80 a year: the upright of a forklift's innermost mast stage, one each side. The fork carriage climbs inside it, and the stage itself climbs inside the next one.

Datum: mast centre plane y = 0, floor z = 0, stage down. The carriage's rollers, 99.4 mm in diameter and 20 wide, run between y = 189 and 209; the carriage's plate ends at 187. The next stage's rail begins at y = 229. The stage's foot has its top at z = 128 and the mast ends at 2,850.

The stage's own rollers sit on the outer side, on studs with 24.8 mm necks, at z = 155 and 755 on the rail's centre line. A guide plug M20 x 1.5, set from the inside, bears sideways on the next rail at z = 207, 36 mm off the centre line. The load puts 12.6 kN on each carriage roller and bends each rail with 6.4 kN m. The track is greased.

A roller that pushes both forwards and backwards wants a channel, open toward the carriage. I saw it from S355 mast channel, 130 deep, 36 wide, with 15 mm walls. The track between the flanges is 100 mm, which gives the rollers 0.6 mm of play.

Across the mast the rail lies from y = 190 to 226. That is 3 mm clear of the carriage's plate and of the next rail, and the web stays 2 mm from the rollers' ends.

The section modulus is 74,500 mm³, so 6.4 kN m gives 86 MPa. The 25 mm holes for the roller studs sit on the centre line, where bending is least. The guide plug's thread goes through the 15 mm web, ten turns.

It is 2,722 mm long, from the foot's top to the mast's top. The track stays unpainted.

CAD program (build123d, mm):

```python
"""Inner mast rail. x = 0 is its centre line, y = 0 its back, and z is measured from the floor; it opens toward +y.
As drawn it is the rail whose back lies at y = -226 from the mast's centre plane; the one at y = 226 is the same part, turned half round about z."""

from build123d import *

PIN_D = 25
RAIL_D = 130
RAIL_W = 36
RAIL_WALL = 15
MAST_TOP = 2850
INNER_FOOT = (88, 128)
INNER_ROLLERS = (155, 755)
STAGE_STOP, STAGE_STOP_SCREW = (96, 20, 35), 36  # a stop in the next stage's rail, not on this one: length, thickness, height; its screws' distance from the centre line
HEAD_PAD_Z = MAST_TOP - STAGE_STOP[2] / 2
THRUST = 20
FOOT_PAD = (36, 52)
Y = Vector(0, 1, 0)
SIDES, CUT = (-1, 1), Mode.SUBTRACT
CLEAR = {3: 3.4, 4: 4.5, 5: 5.5, 6: 6.6, 8: 9, 10: 11, 12: 13.5, 16: 17.5, 20: 22}


def plan(z):
    return Plane.XY.offset(z)


def outline(plane, corners):
    """A polygon of (u, v) or (u, v, corner radius)."""
    with BuildSketch(plane) as sketch:
        Polygon(*[c[:2] for c in corners], align=None)
        for u, v, radius in (c for c in corners if len(c) > 2):
            fillet(sketch.vertices().sort_by_distance((u, v, 0))[0], radius)
    return sketch.sketch


def slab(plane, corners, thickness, mode=Mode.ADD):
    extrude(outline(plane, corners), amount=thickness, dir=Y if plane.z_dir == -Y else plane.z_dir, mode=mode)


def mirrored(corners, index=1):
    """A half outline and its mirror image."""
    return corners + [tuple(-v if k == index else v for k, v in enumerate(c)) for c in reversed(corners)]


def rounds(points, along, d, length, mode=Mode.ADD):
    add([Solid.make_cylinder(d / 2, length, Plane(p, z_dir=along)) for p in points], mode=mode)


def holes(points, along, d, depth):
    rounds(points, along, d, depth, CUT)


STAGE_STOP_SCREWS = [(s * STAGE_STOP_SCREW, 0, HEAD_PAD_Z) for s in SIDES]
width = RAIL_W
bottom = INNER_FOOT[1]
rollers = INNER_ROLLERS
head_pad = 0
stop = False

half, web = RAIL_D / 2, RAIL_WALL
with BuildPart() as p:
    slab(plan(bottom), mirrored([(half, 0), (half, width), (half - web, width), (half - web, web)], 0), MAST_TOP - bottom)
    if rollers:
        holes([(0, 0, z) for z in rollers], Y, PIN_D, web)
        holes([(FOOT_PAD[0], 0, rollers[0] + FOOT_PAD[1])], Y, THRUST, web)
    if head_pad:
        holes([(head_pad, 0, HEAD_PAD_Z)], Y, THRUST, web)
    if stop:
        holes(STAGE_STOP_SCREWS, Y, CLEAR[10], web)

result = p.part
```
